- A sliding weight that brakes a fishing reel's spool at speed by rubbing on a drum.
- All radii are from the spool axis. The shoe slides on a radial spoke, 1.6 mm thick, that starts from a hub at radius 5.
- The spoke has a bead, 1.98 mm across, between radius 6.1 and 6.8, and a head, 2.05 mm across, between 9.7 and 10.1. It ends at 10.7.
- The drum's radius is 12.
- Between bead and head the shoe slides freely. It must stay on the spoke without the drum, and a fingertip must be able to park it behind the bead, clear of the drum.
- Speed: up to about 14,000 rev/min, when a hard cast draws line at 30 m/s from the full spool, radius 21. Damp, salty air.
- Four to a reel: 48,000 a year.

At this number a moulded acetal shoe suits: it slides dry, and it is springy enough to snap over the spoke's head.

Only the first millimetre of the bore is narrow, 1.9 mm. This lip snaps over the head with 0.15 mm of interference and over the bead with 0.08 mm, so parking takes less force than removal. It fits the 1.1 mm between hub and bead. The rest of the bore is 2.4 mm and clears the head.

The shoe is 3.5 mm long and 4.1 mm across. It meets the drum while its lip is still about 0.4 mm short of the head. Parked, it ends at radius 8.5, well clear.

It weighs about 0.045 g. At 14,000 rev/min that presses it outward with 0.000045 kg × (1,466/s)² × 0.010 m = 0.97 N.

CAD program (CadQuery, mm):

```python
"""Brake shoe. Z runs outward along the spoke, from the shoe's inner end, where the lip is."""

import cadquery as cq

shoe_l = 3.5
shoe_d = 4.1
shoe_bore = 1.9
shoe_lip = 1

result = (
    cq.Workplane("XY")
    .circle(shoe_d / 2)
    .extrude(shoe_l)
    .faces(">Z")
    .workplane()
    .cboreHole(shoe_bore, 2 * 1.2, shoe_l - shoe_lip)
)
```
